Under a micro servo's control board sits the cover described here, which also lets the lead out. Positions in mm: x from the lead end, y from the midplane, z from the servo's base.

- Meets the case at z 6.7, where that is 20 × 8.5; must pass a 20.3 × 8.7 opening.
- Two pan-head screws, 1 × 18, come from below at x 12.9, y ±3.15. Heads are Ø1.7 × 0.6 and mustn't stand out; tips no higher than z 19.2.
- The board, 18.2 × 6.7, lies with its underside at z 1.6, notched 2.6 wide round the screws. Ribs of the case press on it from above.
- Lead: three Ø0.75 wires side by side, soldered under the board at x 5, leaving through the end face at x 0, close to the base.
- A tug on the lead mustn't reach the solder.
- 100,000 a year, with as simple a tool as possible.

I want a plain two-plate tool without slides, so every opening has to be reachable along z. The lead's slot, 2.4 wide for 2.25 of wire, is open through the floor for its first 1.2 mm. The screw recesses are open to the long sides as well: 2.3 wide at y 3.15, they reach past the wall anyway.

The cover is moulded in PA6 with 0.7 walls and 1° of draft. Recesses 0.7 deep sink the 0.6 heads and leave 0.9 of material up to the board, which rests there and on ledges at its corners.

Behind the slot, a ramp lifts the wires onto a ridge whose crest is 0.5 below the board. Wires of 0.75 are squeezed by a third there, so they grip before the solder is pulled.

The heads bear on flat rings, Ø1.7 outside and Ø1.1 inside. That is only 1.3 mm² each, so the screws must be driven gently.

CAD program (build123d, mm):

```python
"""Bottom shell."""

from math import radians, tan
from build123d import *

CASE_L, CASE_W, CASE_R = 20, 8.5, 0.8
LOW_SEAM = 6.7
TOP_SEAM = 15.5
DRAFT, CUP_DRAFT = 0.5, 1
EDGE_R = 0.2
BASE_R = 0.3
SLOT_W, SLOT_SILL, SLOT_TOP = 2.4, 0.35, 1.2  # the lead's way out
SLOT_L, RAMP_L = 1.2, 0.8
GRIP_X, GRIP_L, GRIP_W, GRIP_GAP = 2.9, 0.6, 3.2, 0.5  # the ridge that pinches the lead against the board
WALL, RIB, INNER_R = 0.7, 0.6, 0.4
LEAD_IN = 0.3
END_RIB_W = 0.9
END_RIB_REACH = 1.6
SCREW_X = 12.9
SCREW_Y = 3.15
RECESS_W = 2.3
RECESS_H = 0.7
SCREW_HOLE = 1.1
SCREW_TUBE_D = 2.3
SCREW_PLACES = [(SCREW_X, -SCREW_Y), (SCREW_X, SCREW_Y)]
GLUE_PLAY = 0.1
POT_TAIL_W = 4
BOARD_Z = 1.6
UP = (Align.CENTER, Align.CENTER, Align.MIN)
TOP_INSET = (TOP_SEAM - LOW_SEAM) * tan(radians(DRAFT))


def drafted(outline, start, end, angle=DRAFT):
    """A level sketch, raised or sunk from one height to another, and narrowing on the way."""
    way, neutral = Vector(0, 0, end - start), Plane((0, 0, start), z_dir=(0, 0, end - start))
    prisms = [Solid.extrude(face.translate((0, 0, start)), way) for face in outline.faces()]
    return [prism.draft([f for f in prism.faces() if abs(f.normal_at().Z) < 0.5], neutral, angle) for prism in prisms]


def case_outline(inset=0.0):
    """The case seen from above, drawn in on all sides from its size at the lower seam."""
    with BuildSketch() as outline:
        with Locations((CASE_L / 2, 0)):
            RectangleRounded(CASE_L - 2 * inset, CASE_W - 2 * inset, max(CASE_R - inset, INNER_R))
    return outline.sketch


def case_room(inset, start, end, angle=DRAFT):
    """A shell's inside, rounded where the walls meet the floor."""
    with BuildPart() as room:
        add(drafted(case_outline(inset), start, end, angle))
        fillet(room.edges().group_by(Axis.Z)[-1 if end > start else 0], EDGE_R)
    return room.part


def end_ribs():
    """Two ribs on each end wall; in this part they end under the board, as ledges for its corners."""
    with BuildSketch() as ribs:
        with Locations((CASE_L / 2, 0)):
            with GridLocations(CASE_L - END_RIB_REACH - WALL / 2, POT_TAIL_W + GLUE_PLAY + END_RIB_W, 2, 2):
                RectangleRounded(END_RIB_REACH - WALL / 2, END_RIB_W, EDGE_R)
    return ribs.sketch


def screw_bays(across):
    """A round-ended bay at each case screw, running out through the long side."""
    with BuildSketch() as bays:
        with Locations(*[(x, y * CASE_W / 2 / SCREW_Y) for x, y in SCREW_PLACES]):
            SlotCenterToCenter(CASE_W - 2 * SCREW_Y, across, rotation=90)
    return bays.sketch


def screw_tubes(across):
    """The same, ending inside the side wall."""
    with BuildSketch() as tubes:
        add(screw_bays(across))
        add(case_outline(WALL / 2), mode=Mode.INTERSECT)
    return tubes.sketch


with BuildPart() as shell:
    add(drafted(case_outline(), LOW_SEAM, 0, CUP_DRAFT))
    fillet(shell.edges().group_by(Axis.Z)[0], BASE_R)
    add(case_room(WALL, LOW_SEAM, WALL, CUP_DRAFT), mode=Mode.SUBTRACT)
    # Lead-in for the board and the case's ribs
    chamfer(shell.faces().sort_by(Axis.Z)[-1].inner_wires()[0].edges(), LEAD_IN)
    # Screw tubes, on pads that roof the recesses and carry the board
    add(drafted(screw_tubes(SCREW_TUBE_D + TOP_INSET), BASE_R, LOW_SEAM))
    add(drafted(screw_tubes(RECESS_W + 2 * RIB), BASE_R, BOARD_Z))
    # Ledges under the board's corners
    add(drafted(end_ribs(), BASE_R, BOARD_Z))
    # Recesses for the screws' heads, open to the long sides; the heads bear on flat roofs, and the screws' points lead them in
    add(drafted(screw_bays(RECESS_W), 0, RECESS_H, CUP_DRAFT), mode=Mode.SUBTRACT)
    with Locations(*SCREW_PLACES):
        Cylinder(SCREW_HOLE / 2, LOW_SEAM, align=UP, mode=Mode.SUBTRACT)
    # Lead slot, and the ramp behind it that lifts the wires to the board
    with BuildSketch(Plane.XZ):
        Polygon((0, 0), (SLOT_L, 0), (SLOT_L, SLOT_SILL), (SLOT_L + RAMP_L, WALL), (SLOT_L + RAMP_L, SLOT_TOP), (0, SLOT_TOP), align=None)
    extrude(amount=SLOT_W / 2, both=True, mode=Mode.SUBTRACT)
    # Strain relief
    with BuildSketch(Plane.XZ):
        crest = BOARD_Z - GRIP_GAP
        Polygon((SLOT_L + RAMP_L, WALL), (GRIP_X + 2 * GRIP_L, WALL), (GRIP_X + GRIP_L, crest), (GRIP_X, crest), align=None)
    extrude(amount=GRIP_W / 2, both=True)

result = shell.part
```
